The last piece of a milling robot's wrist: tools bolt to it, and a reducer turns it.

- Tool side: ISO 9409-1-125-6-M10. That means an 80 H7 recess, six M10 on a 125 circle, and a 10 mm dowel on the same circle, 30° from a screw.
- Reducer side: output face 116 across, standing 6 proud of a fixed nose 140 across. Twelve M8 threads lie on a 98 circle, the first 15° from an M10.
- The tool's face may be 20 at most in front of the output face.
- A sprung gauge pin points at the axis, 9 in front of the output face, 195° counter-clockwise from the dowel as seen from the tool. It rests at 82.5 radius and strokes 6.
- Payload 150 kg, centred 300 in front. Peak torque 1.5 kN m.
- Tools are changed often, in dust.
- Quantity: 100 a year.

Both faces are given, so the question is how to fit two rings of screws into 18 mm of thickness. C45 is chosen because the M10 threads are used at every tool change. It is turned, then counterbored on the mill and blackened.

The twelve M8 screws, of class 12.9, sit in counterbores 9 deep, below the tool's face. At about 29 kN each they hold 12 · 29 · 0.1 · 0.049 = 1.7 kN m by friction, above the peak.

The M10 threads are 12 deep, but their drill reaches about 19, which would break through. So a ring stands 5 out at the back, from 116 to 140 across, just behind these holes. Its inside also centres the flange on the reducer's output, and 1 mm remains to the fixed nose.

The outside is 160, which leaves 2.5 to the resting gauge pin. A drilled notch, 6 across and 2.3 deep with the drill's cone, takes the pin at zero.

The model, in OpenSCAD:

```openscad
// Tool flange; z = 0 is the tool's face and +z points to the tool, so the reducer's output face lies at z = -18.

$fn = 96;
eps = 0.1;

GRIP = 0.02;  // comes off a hole that holds a dowel or a key

GEAR_HUB = 116;
GEAR_SCREWS = 12;
GEAR_SCREW_CIRCLE = 98;
GEAR_PILOT = 5;  // depth of the recess that centres an output
GEAR_RING_D = 140;

TOOL_FLANGE_T = 18;
A6_GAUGE_ANGLE = 225;
TOOL_FLANGE_D = 160;
BORE_D = 40;

// ISO 9409-1-125-6-M10
TOOL_SCREWS = 6;
TOOL_SCREW_CIRCLE = 125;
TOOL_PIN_ANGLE = 30;
TOOL_PILOT = 80;
TOOL_PILOT_DEPTH = 8;

SPOT_D = 14;
SPOT_DEPTH = 9;
CLEAR_M8 = 9;

TAP_D = 10;
TAP_PITCH = 1.5;
TAP_DEPTH = 12;
TAP_DRILL = TAP_D - TAP_PITCH;

PIN_D = 10 - GRIP;
PIN_DRILL = 9.8;
PIN_DEPTH = 11;


module circle_of(count, d, first = 0) {
    for (k = [0 : count - 1])
        rotate([0, 0, first + k * 360 / count])
            translate([d / 2, 0, 0])
                children();
}

// A blind hole down from z = 0; it ends in the drill's point.
module blind(d, depth, point) {
    rotate_extrude()
        polygon([[0, 1], [d / 2, 1], [d / 2, -depth], [0, -depth - point]]);
}

module tapped() {
    blind(TAP_DRILL, TAP_DEPTH + 3 * TAP_PITCH, 0.3 * TAP_DRILL);
    translate([0, 0, -TAP_DEPTH])
        cylinder(d = TAP_D, h = TAP_DEPTH + 1);
}

module gear_screw_hole() {
    translate([0, 0, -TOOL_FLANGE_T - 1])
        cylinder(d = CLEAR_M8, h = TOOL_FLANGE_T + 2);
    translate([0, 0, -SPOT_DEPTH])
        cylinder(d = SPOT_D, h = SPOT_DEPTH + eps);
}

module tool_flange() {
    bore = BORE_D / 2;
    hub = GEAR_HUB / 2;
    ring = GEAR_RING_D / 2;
    rim = TOOL_FLANGE_D / 2;
    pilot = TOOL_PILOT / 2;
    back = -TOOL_FLANGE_T;
    foot = back - GEAR_PILOT;
    c = 0.5;      // chamfers of the pilots
    c_rim = 1;

    rotate_extrude($fn = 360)
        polygon([
            [bore, back],
            [hub, back],
            [hub, foot + c], [hub + c, foot],
            [ring - c, foot], [ring, foot + c],
            [ring, back],
            [rim - c_rim, back], [rim, back + c_rim],
            [rim, -c_rim], [rim - c_rim, 0],
            [pilot + c, 0], [pilot, -c],
            [pilot, -TOOL_PILOT_DEPTH],
            [bore, -TOOL_PILOT_DEPTH]
        ]);
}

difference() {
    tool_flange();

    circle_of(GEAR_SCREWS, GEAR_SCREW_CIRCLE, 15)
        gear_screw_hole();

    circle_of(TOOL_SCREWS, TOOL_SCREW_CIRCLE)
        tapped();

    rotate([0, 0, TOOL_PIN_ANGLE])
        translate([TOOL_SCREW_CIRCLE / 2, 0, 0])
            blind(PIN_D, PIN_DEPTH + 0.5, 0.3 * PIN_DRILL);

    // the drill's cone takes a gauge's pin
    rotate([0, 0, A6_GAUGE_ANGLE])
        translate([TOOL_FLANGE_D / 2, 0, -TOOL_FLANGE_T / 2])
            rotate([0, 90, 0])
                blind(6, 0.5, 0.3 * 6);
}
```
